A long drive shaft, 12 mm across, turns at up to 5,500 rpm inside a tube of 20 mm bore that turns at up to 4,800 rpm on the same axis. Unsupported, the shaft would whirl, so it carries two small ball bearings, 12 × 18 × 4 mm. This part centres such a bearing in the tube and turns with the tube. It travels on the shaft as that is pushed in by hand, up to 600 mm down the bore, and comes out again the same way. The drawn bore is not machined there. Two go into each robot, 800 a year.

Only 1 mm of radius lies between the bearing and the tube, and the bush must both slide and sit without play. Metal alone cannot do that in an unmachined bore. So the bush is 19.8 mm across, 0.1 mm clear all round, and an O-ring of 1.5 mm cord does the centring. In its groove of 17.5 mm root diameter it would stand 20.5 mm across, so the tube squeezes it by 0.25 mm. That grip also turns the bush with the tube.

The bearing lies in an 18.03 mm seat, 4 mm deep, with 0.03 mm for retaining compound; a press fit would distort so thin a ring. The wall there is 0.9 mm. The groove therefore sits beside the bearing, over a 15 mm bore that leaves 1.25 mm under it and clears the shaft by 1.5 mm.

The bush is 12 mm long, so that it does not tilt and jam. It is turned from 6061 bar and parted off.

The model, in CadQuery:

```python
"""Steady bush."""

import cadquery as cq

BOND = 0.03
B6701_OUTSIDE, B6701_WIDTH = 18, 4
STEADY_GROOVE = (17.5, 7, 9)
STEADY_EDGE = 0.2  # this bush is thin-walled
OUTSIDE, BORE, LENGTH = 19.8, 15, 12

root, low, high = STEADY_GROOVE
seat = B6701_OUTSIDE + BOND

# turned body with its through bore and the bearing seat at the bottom
body = (
    cq.Workplane("XY")
    .circle(OUTSIDE / 2)
    .circle(BORE / 2)
    .extrude(LENGTH)
    .cut(cq.Workplane("XY").circle(seat / 2).extrude(B6701_WIDTH))
)

# chamfer every sharp edge; the inside corner of the bearing seat stays square
body = (
    body.edges("%CIRCLE")
    .filter(lambda e: abs(e.Center().z - B6701_WIDTH) > 0.01 or e.radius() < seat / 2 - 0.01)
    .chamfer(STEADY_EDGE)
)

groove = (
    cq.Workplane("XY", origin=(0, 0, low))
    .circle(root)
    .circle(root / 2)
    .extrude(high - low)
)

result = body.cut(groove)
```
